Design the case of a worm reducer, 400 a year. Datum: wheel axis z at mid-height, x toward the motor, y toward the worm.

- Two bearing covers: seats at z = ±54.5, spigots 106 mm, flanges 140, twelve M8 on 121. They turn in 30° steps and need seven marks.
- Wheel: 104 mm across, in oil.
- Worm at y = 63: tail bearing 40 × 12 from x = −62, two bearings 52 × 15 from x = 46, seal 62 × 7 ending at x = 93.5. Beyond it a 58 mm coupling runs dry.
- Motor plate: face at x = 174, spigot 110 × 3.5, four M8 on 145 at 45°.
- Machine: M10 bolts at x = ±68.5, y = −65.5 and 99.5, faces at z = ±67.5. Some machines use another side.

Loads are 7.9 kN across the output at z = 115 and 3 kN along the worm. About 70 W of heat must leave. Mass counts.

Mass and heat both point to aluminium. At 400 a year I cast A356 in sand, parted at z = 0, with 1.1° of draft. One core forms the oil room, the worm bores and the dry coupling room. Apart from the screw holes, the outer walls round the oil are at least 8 mm thick.

The M10 holes are counterbored from both sides, so the case bolts on either way up. Three more faces have four M10 threads each. Five 4 mm fins on each of two sides and four at the tail shed heat, and a 12 mm gusset ties the motor flange to the body.

The tail bearing's seat lies 236 mm behind the flange face, past a 44 mm shoulder bore. I bore it through from the tail end instead and close it with a cap. The worm's seal has its own 62 mm bore with a 30° lead-in, which the 52 mm bearings pass freely.

Oil plugs sit on four sides, so one serves as drain in several positions. The seven marks are milled on both faces, mirrored.

CAD program (build123d, mm):

```python
"""Housing. The tail bore runs through and takes a cap, as no boring head reaches a blind seat from the flange"""

import functools
import math
from build123d import *

UP, DOWN = (Align.CENTER, Align.CENTER, Align.MIN), (Align.CENTER, Align.CENTER, Align.MAX)
PITCH = {3: 0.5, 4: 0.7, 5: 0.8, 6: 1, 8: 1.25, 10: 1.5, 12: 1.5}  # ISO metric; M12 is the fine thread of the oil plugs
CLEAR = {3: 3.4, 4: 4.5, 5: 5.5, 6: 6.6, 8: 9, 10: 11}
DRAFT = 1.1  # degrees, for the sand mould
STOCK = 2  # on the machined faces of castings
LEAD_IN = 0.5
DRILL_POINT = math.tan(math.radians(20))  # 140 degrees
CENTRES = 63
SETTINGS = range(270, 60, -30)  # where the arrow on each bearing cover points at the settings 0 to 6, on both faces alike
CASE_X, CASE_LOW, CASE_HIGH, PAD_Z, BLOCK_Z = 80, -75, 110, 67.5, 63.5
BODY_LEFT, BODY_LOW, BODY_HIGH, BODY_Z = -66, -66, 98, 52
BAR_X, BAR_Y, FOOT_X, FOOT_Y, WALL_X = 42, 66, 44, -31, 38
TOP_PAD_Y, LOW_PAD_X, LOW_PAD_Y = 81, 52, -47
BOLT_X, BOLT_Y, BOLT_SINK_D, BOLT_SINK = 68.5, (-65.5, 99.5), 17, 14
BOLTS = [(s * BOLT_X, y) for s in (-1, 1) for y in BOLT_Y]
FACE_HOLE_X, FACE_HOLE_Y, FACE_HOLE_Z, FACE_HOLE_DEPTH = 55, (-52, 86), 45, 16  # M10 in three more mounting faces
FINS, FIN_PITCH, FIN_T, FIN_Z, FIN_HIGH, FIN_LOW, FIN_LEFT = 5, 13.5, 4, 62, 104, -73, -76
CROSS_RIB_T, CROSS_RIB_HIGH = 5, 103  # along the parting, between the fins over the worm
TAIL_FINS, TAIL_FIN_Z = [k * FIN_PITCH for k in (-1, 0, 1, 2)], 47
NECK_W, NECK_Z, RIB_T, RIB_Z, RIB_Y = 88, 43, 5, 58, (71, CENTRES)
FLANGE_BACK, FLANGE_X, FLANGE_W = 138, 174, 126
GUSSET_Z, GUSSET_X, GUSSET_Y, BLEND = 6, 156, -72, 2
PANEL_X, PANEL_L, PANEL_W, PANEL_DEPTH = 159, 76, 19, 1.5
SLOT_W, SLOTS = 9, (((100.5, CENTRES), (116.5, CENTRES)), ((112, 72.5), (112, 89.5)))  # upper and lower wall of the neck
KEY_HOLE, KEY_HOLE_DEPTH = (115.5, 28), 14
RECESS_D, COVER_SEAT, PILOT_D = 147, 54.5, 106
TICK_L, TICK_W, TICK_DEPTH = 4, 1.5, 1.5
TICK_LANDS = (72, COVER_SEAT), (72, BODY_Z), (77, BLOCK_Z), (73, TAIL_FIN_Z), (72, BODY_Z), (88, BLOCK_Z), (73, BLOCK_Z)  # each setting's tick: its inner end, and the height of the face that bears it
COVER_THREAD, FLANGE_THREAD, PLUG_THREAD, TAG_PIN_DEPTH = 15, 16, 14, 5.5
ROOM_Z, ROOM_R, ROOM_LEFT, ROOM_RIGHT, ROOM_HIGH = 30, 57, -44, 39, 90  # oil room
CHAMBER_X, CHAMBER_W, MOUTH_X, MOUTH_D = 95, 72, 146, 100  # dry room of the coupling
SPIGOT_D, MOTOR_PCD, RECESS_DEPTH = 110, 145, 4  # motor flange 130: spigot 110, four holes on 145
TAIL_BOSS_D, SHOULDER_D = 58, 44
PLUG_Y, PLUG_BOSS_W, PLUG_BOSS_Y, PLUG_SINK_D, PLUG_SINK = 88, 29, 101, 18, 4  # DIN 908 M12 x 1.5
FILL_X, DRAIN_X, DRAIN_Y, DRAIN_Z, PORT_BOSS_D = 1.5 * FIN_PITCH, 86, -40, -30, 24
TAG_X = 110
TAG_Z = 17
TAG_Y = 108.5
TAG_L = 44
TAG_W = 28
TAG_PINS = 37
COVER_D = 140
COVER_PCD = 121
COVER_SCREWS = 12
TAIL_BEARING = (17, 40, 12)
ANGULAR, ANGULAR_Z = (25, 52, 15), 46  # 7205 B, back to back
WORM_SHIM = (43, ANGULAR[1] - 0.2, 1)
NUT_Z = ANGULAR_Z + 2 * ANGULAR[2]
IN_SEAL = (20, 62, 7)
IN_SEAL_TOP = 93.5
SEAL_LEAD_IN = 30
CLIP_52 = (2, 6.7, 4.7, 2.5, 55, 7.6, 2.15)
WORM_GROOVE_Z = NUT_Z + WORM_SHIM[2] + CLIP_52[0] - CLIP_52[6]  # the clip bears on the groove's outer wall


def polar(r, angle):
    return r * math.cos(math.radians(angle)), r * math.sin(math.radians(angle))


def circle_of(d, count, start=0):
    return [polar(d / 2, start + 360 * k / count) for k in range(count)]


def section(points):
    """Half the section of a round piece, from (diameter, z) corners; a third number chamfers that corner."""
    corners = []
    for before, (d, z, *cut), after in zip(points[-1:] + points[:-1], points, points[1:] + points[:1]):
        here = Vector(d / 2, z)
        corners += [here + (Vector(p[0] / 2, p[1]) - here).normalized() * cut[0] for p in (before, after)] if cut else [here]
    return [(p.X, p.Y) for p in corners]


def turned(points):
    """The sketch to revolve about z."""
    with BuildSketch(Plane.XZ) as sketch:
        Polygon(*section(points), align=None)
    return sketch.sketch


def drilled_depth(d, depth):
    return depth + 3 * PITCH[d]


@functools.cache
def tapped(d, depth):
    """A blind tapped hole below z = 0: thread at its major diameter, then the tap drill's run-on and point."""
    core, deep = round(d - PITCH[d] + 0.001, 1), drilled_depth(d, depth)
    with BuildPart() as hole:
        revolve(turned([(0, 0), (d, 0), (d, -depth), (core, -depth), (core, -deep), (0.3, -deep - (core - 0.3) / 2 * DRILL_POINT), (0, -deep - (core - 0.3) / 2 * DRILL_POINT)]), Axis.Z)
    return hole.part


def lean(height):
    return height * math.tan(math.radians(DRAFT))


def block(x0, x1, y0, y1, top, corner=4, edge=2, at=None):
    """A drafted boss that rises from the parting; its sizes hold at the height at, or at its top."""
    grow = lean(top if at is None else at)
    with BuildPart() as boss:
        with BuildSketch():
            with Locations(((x0 + x1) / 2, (y0 + y1) / 2)):
                RectangleRounded(x1 - x0 + 2 * grow, y1 - y0 + 2 * grow, corner)
        extrude(amount=top, taper=DRAFT)
        if edge:
            fillet(boss.edges().group_by(Axis.Z)[-1], edge)
    return boss.part


ON_WORM = Plane((0, CENTRES, 0), x_dir=(0, 0, -1), z_dir=(1, 0, 0))  # z runs along the worm toward the motor
PORTS = [  # the seat of each oil plug, z outward, and the depth of its hole
    (Plane((0, PLUG_Y, BLOCK_Z - PLUG_SINK), z_dir=(0, 0, 1)), BLOCK_Z - PLUG_SINK - ROOM_Z + 8),
    (Plane((0, PLUG_Y, PLUG_SINK - BLOCK_Z), z_dir=(0, 0, -1)), BLOCK_Z - PLUG_SINK - ROOM_Z + 8),
    (Plane((FILL_X, FIN_HIGH - PLUG_SINK, 0), z_dir=(0, 1, 0)), FIN_HIGH - PLUG_SINK - ROOM_HIGH + 4),
    (Plane((DRAIN_X - PLUG_SINK, DRAIN_Y, DRAIN_Z), z_dir=(1, 0, 0)), 20)]
FACE_HOLES = [Plane(at, z_dir=way) for s in (-1, 1) for t, y in zip((-1, 1), FACE_HOLE_Y) for at, way in (
    ((t * FACE_HOLE_X, CASE_HIGH, s * FACE_HOLE_Z), (0, 1, 0)), ((t * FACE_HOLE_X, CASE_LOW, s * FACE_HOLE_Z), (0, -1, 0)), ((-CASE_X, y, s * FACE_HOLE_Z), (-1, 0, 0)))]
TICKS = [(polar(r, angle), polar(r + TICK_L, angle), z) for angle, (r, z) in zip(SETTINGS, TICK_LANDS)]
TAGS = [Plane((TAG_X, TAG_Y, s * TAG_Z), x_dir=(1, 0, 0), z_dir=(0, 1, 0)) for s in (-1, 1)]


def housing_half():
    """The outside above the parting, each boss and rib blended into what it stands on."""
    left, low, high, pad = -CASE_X - STOCK, CASE_LOW - STOCK, CASE_HIGH + STOCK, PAD_Z + STOCK
    fin, tail_fin = block(-FIN_T / 2, FIN_T / 2, FIN_LOW, FIN_HIGH, FIN_Z, 2.7, 1.3), block(FIN_LEFT, -COVER_D / 3, -FIN_T / 2, FIN_T / 2, TAIL_FIN_Z, 2.5, 1.3)
    roots = lambda builder: [edge for edge in builder.edges(Select.NEW) if edge.center().Z > 0.01]
    with BuildPart() as gusset:
        with BuildSketch():
            Polygon((CASE_X - 5, GUSSET_Y), (CASE_X + 3.5, GUSSET_Y), (GUSSET_X + 5, 5), (GUSSET_X + 5, CENTRES), (CASE_X - 5, CENTRES), align=None)
        extrude(amount=GUSSET_Z, taper=DRAFT)
    with BuildPart() as neck:
        add(block(WALL_X + 10, FLANGE_BACK + 10, CENTRES - NECK_W / 2, CENTRES + NECK_W / 2, NECK_Z, 6, 4))
        for boss, radius in ((gusset.part, BLEND + 1), (block(FLANGE_BACK, FLANGE_X + STOCK + 3, CENTRES - FLANGE_W / 2, CENTRES + FLANGE_W / 2, FLANGE_W / 2, 6, 4), BLEND + 0.5),
                             (block(WALL_X, CASE_X, low, high, BLOCK_Z, 3.3), BLEND + 0.2)):
            add(boss)
            fillet(roots(neck), radius)
    with BuildPart() as half:
        add(block(BODY_LEFT, CASE_X - 10, BODY_LOW, BODY_HIGH, BODY_Z, 8, 4))
        for boss in ([place * fin for place in GridLocations(FIN_PITCH, 0, FINS, 1)], [Pos(0, y) * tail_fin for y in TAIL_FINS],
                     block(left, -BAR_X, BAR_Y, high, BLOCK_Z), block(left, -FOOT_X, low, FOOT_Y, BLOCK_Z), neck.part):
            add(boss)
            fillet(roots(half), BLEND)
        with BuildSketch():  # seat of the cover
            Circle(COVER_D / 2 + 0.5 + lean(COVER_SEAT))
        extrude(amount=COVER_SEAT + STOCK, taper=DRAFT)
        add([block(*sides, pad, edge=0, at=BLOCK_Z) for sides in ((left, -BAR_X, TOP_PAD_Y, high), (BAR_X, CASE_X, TOP_PAD_Y, high), (left, -LOW_PAD_X, low, LOW_PAD_Y), (LOW_PAD_X, CASE_X, low, LOW_PAD_Y))])
        add([block(-PLUG_BOSS_W / 2, PLUG_BOSS_W / 2, BAR_Y, PLUG_BOSS_Y, BLOCK_Z, 3, 1), block(TAG_X - TAG_L / 2 - 1, TAG_X + TAG_L / 2 + 1, CENTRES, TAG_Y + STOCK, TAG_Z + TAG_W / 2 + 2, 2, 1)])
        add(block(-BAR_X - 6, WALL_X + 6, BODY_HIGH - 6, CROSS_RIB_HIGH, CROSS_RIB_T / 2, edge=1.3))
        with BuildSketch(Plane.XY.offset(FLANGE_W / 2 - PANEL_DEPTH)):
            with Locations((PANEL_X, CENTRES)):
                RectangleRounded(PANEL_W - 1, PANEL_L - 1, 1.5)
        extrude(amount=PANEL_DEPTH, taper=-20, mode=Mode.SUBTRACT)
    return half.part


@functools.cache
def housing_casting():
    """The outside as it leaves the sand, with stock on the faces that are milled."""
    rib = block(CASE_X - 10, FLANGE_BACK + 10, -RIB_T / 2, RIB_T / 2, RIB_Z, 2.7, 1.3)
    with BuildPart() as casting:
        add(housing_half())
        mirror(about=Plane.XY)
        add([Pos(0, y) * Rot(flip, 0, 0) * rib for flip, y in zip((0, 180), RIB_Y)])
        fillet([edge for edge in casting.edges(Select.NEW) if NECK_Z - 1 < abs(edge.center().Z) < RIB_Z + 1 and abs(edge.center().Y - sum(RIB_Y) / 2) < 8], BLEND - 0.2)
        with Locations(ON_WORM.offset(BODY_LEFT + 5)):
            Cylinder(TAIL_BOSS_D / 2, BODY_LEFT + 5 + CASE_X + STOCK + 2, align=DOWN)
        with Locations(Plane((FILL_X, FIN_HIGH + 0.5, 0), z_dir=(0, 1, 0))):
            Cylinder(PORT_BOSS_D / 2, 10, align=DOWN)
        with BuildSketch(Plane.YZ.offset(DRAIN_X)):  # the drain's boss runs up to the parting
            with Locations((DRAIN_Y, DRAIN_Z)):
                Circle(PORT_BOSS_D / 2)
            Polygon((DRAIN_Y - PORT_BOSS_D / 2, DRAIN_Z), (DRAIN_Y + PORT_BOSS_D / 2, DRAIN_Z), (DRAIN_Y + PORT_BOSS_D / 2 + lean(-DRAIN_Z), 0), (DRAIN_Y - PORT_BOSS_D / 2 - lean(-DRAIN_Z), 0), align=None)
        extrude(amount=-10)
    return casting.part


@functools.cache
def housing_core(prints=0):
    """Oil room, worm bores and coupling room; the bores are cored small. prints: how far the core runs on into the mould."""
    with BuildPart() as core:
        with BuildSketch() as plan:
            Polygon((-ROOM_R, -ROOM_R), (CASE_X - 10, -ROOM_R), (CASE_X - 10, 29), (50, 29), (ROOM_RIGHT, 42), (ROOM_RIGHT, ROOM_HIGH), (ROOM_LEFT, ROOM_HIGH), (ROOM_LEFT, 40), (-ROOM_R, 25), align=None)
            fillet(plan.vertices(), 9)
        extrude(amount=ROOM_Z, both=True)
        fillet(core.edges().group_by(Axis.Z)[0] + core.edges().group_by(Axis.Z)[-1], 3)
        Cylinder(PILOT_D / 2 - STOCK, 2 * (COVER_SEAT + STOCK + 1 + prints))
        with Locations(ON_WORM.offset(-CASE_X - STOCK - 3 - prints)):
            Cylinder(TAIL_BEARING[1] / 2 - 3, CHAMBER_X + CASE_X + 10 + prints, align=UP)
        with BuildSketch(ON_WORM.offset(CHAMBER_X)):
            RectangleRounded(CHAMBER_W - 2, CHAMBER_W, 14)
        extrude(amount=MOUTH_X - CHAMBER_X + 1)
        with Locations(ON_WORM.offset(MOUTH_X)):
            Cylinder(MOUTH_D / 2, FLANGE_X + STOCK + 5 - MOUTH_X + prints, align=UP)
    return core.part


clip, seal_floor = WORM_GROOVE_Z, IN_SEAL_TOP - IN_SEAL[2]
flare = 2 * math.tan(math.radians(SEAL_LEAD_IN))
cone = lambda z: (IN_SEAL[1] + (z - IN_SEAL_TOP) * flare, z)  # the lead-ins of seal and bearings lie on one cone
with BuildPart() as housing:
    add(housing_casting())
    add(housing_core(), mode=Mode.SUBTRACT)
    with Locations((-CASE_X, CASE_LOW, 0)):  # five mounting faces and the flange face
        Box(FLANGE_X + CASE_X, 300, 2 * PAD_Z, align=(Align.MIN, Align.MIN, Align.CENTER), mode=Mode.INTERSECT)
    with Locations((0, CASE_HIGH, 0)):
        Box(2 * CASE_X + 20, 10, 2 * PAD_Z, align=(Align.CENTER, Align.MIN, Align.CENTER), mode=Mode.SUBTRACT)
    with Locations((TAG_X, TAG_Y, 0)):
        Box(TAG_L + 6, 5, 2 * NECK_Z, align=(Align.CENTER, Align.MIN, Align.CENTER), mode=Mode.SUBTRACT)
    for side in (Plane.XY, Plane.XY.rotated((180, 0, 0))):
        with Locations(side.offset(COVER_SEAT)):
            Cylinder(RECESS_D / 2, PAD_Z, align=UP, mode=Mode.SUBTRACT)
            Cylinder(PILOT_D / 2, COVER_SEAT - ROOM_Z + 1, align=DOWN, mode=Mode.SUBTRACT)
            Cone(PILOT_D / 2, PILOT_D / 2 + 1, 1, align=DOWN, mode=Mode.SUBTRACT)  # lead-in for the O-ring
            with Locations(*circle_of(COVER_PCD, COVER_SCREWS)):
                add(tapped(8, COVER_THREAD), mode=Mode.SUBTRACT)
    with BuildPart(mode=Mode.PRIVATE) as ticks:  # the backlash scale; mirrored, so that both covers read alike
        for a, b, z in TICKS:
            with BuildSketch(Plane.XY.offset(z - TICK_DEPTH)):
                SlotCenterPoint((Vector(a) + Vector(b)) / 2, b, TICK_W)
            extrude(amount=2 * TICK_DEPTH)
        mirror(about=Plane.XY)
    add(ticks.part, mode=Mode.SUBTRACT)
    with Locations(*[(x, y, 0) for x, y in BOLTS]):
        Cylinder(CLEAR[10] / 2, 2 * PAD_Z, mode=Mode.SUBTRACT)
        with Locations((0, 0, PAD_Z), (0, 0, -PAD_Z)):
            Cylinder(BOLT_SINK_D / 2, 2 * BOLT_SINK, mode=Mode.SUBTRACT)
    with Locations(*FACE_HOLES):
        add(tapped(10, FACE_HOLE_DEPTH), mode=Mode.SUBTRACT)
    with BuildPart(mode=Mode.PRIVATE) as bores:
        revolve(turned([(0, -CASE_X), (TAIL_BEARING[1] + 2 * LEAD_IN, -CASE_X), (TAIL_BEARING[1], LEAD_IN - CASE_X), (TAIL_BEARING[1], ROOM_LEFT + 6), (0, ROOM_LEFT + 6)]), Axis.Z)
        revolve(turned([(0, ROOM_RIGHT - 6), (SHOULDER_D, ROOM_RIGHT - 6), (SHOULDER_D, ANGULAR_Z), (ANGULAR[1], ANGULAR_Z), (ANGULAR[1], clip), (CLIP_52[4], clip), (CLIP_52[4], clip + CLIP_52[6]),
                        (ANGULAR[1], clip + CLIP_52[6]), cone(IN_SEAL_TOP - (IN_SEAL[1] - ANGULAR[1]) / flare), cone(seal_floor), (IN_SEAL[1], seal_floor), cone(IN_SEAL_TOP), cone(CHAMBER_X + 1), (0, CHAMBER_X + 1)]), Axis.Z)
        revolve(turned([(0, FLANGE_X - RECESS_DEPTH), (SPIGOT_D, FLANGE_X - RECESS_DEPTH), (SPIGOT_D, FLANGE_X - LEAD_IN), (SPIGOT_D + 2 * LEAD_IN, FLANGE_X), (0, FLANGE_X)]), Axis.Z)
        with Locations(*[(x, y, FLANGE_X) for x, y in circle_of(MOTOR_PCD, 4, 45)]):
            add(tapped(8, FLANGE_THREAD))
    add(ON_WORM * bores.part, mode=Mode.SUBTRACT)
    for seat, depth in PORTS:
        with Locations(seat):
            Cylinder(PLUG_SINK_D / 2, PLUG_SINK + 2, align=UP, mode=Mode.SUBTRACT)
            Cylinder(5.25, depth, align=DOWN, mode=Mode.SUBTRACT)
            Cylinder(6, PLUG_THREAD, align=DOWN, mode=Mode.SUBTRACT)
    for side, ends in zip((1, -1), SLOTS):
        with BuildSketch(Plane.XY.offset(side * (NECK_Z + 2))):
            SlotCenterPoint((Vector(ends[0]) + Vector(ends[1])) / 2, ends[1], SLOT_W)
        extrude(amount=-side * 18, mode=Mode.SUBTRACT)
    with Locations((*KEY_HOLE, NECK_Z)):
        add(tapped(10, KEY_HOLE_DEPTH), mode=Mode.SUBTRACT)
        Cone(5, 6, 1, align=DOWN, mode=Mode.SUBTRACT)
    with Locations(*TAGS):
        with GridLocations(TAG_PINS, 0, 2, 1):
            Cylinder(1, TAG_PIN_DEPTH, align=DOWN, mode=Mode.SUBTRACT)

result = housing.part
```
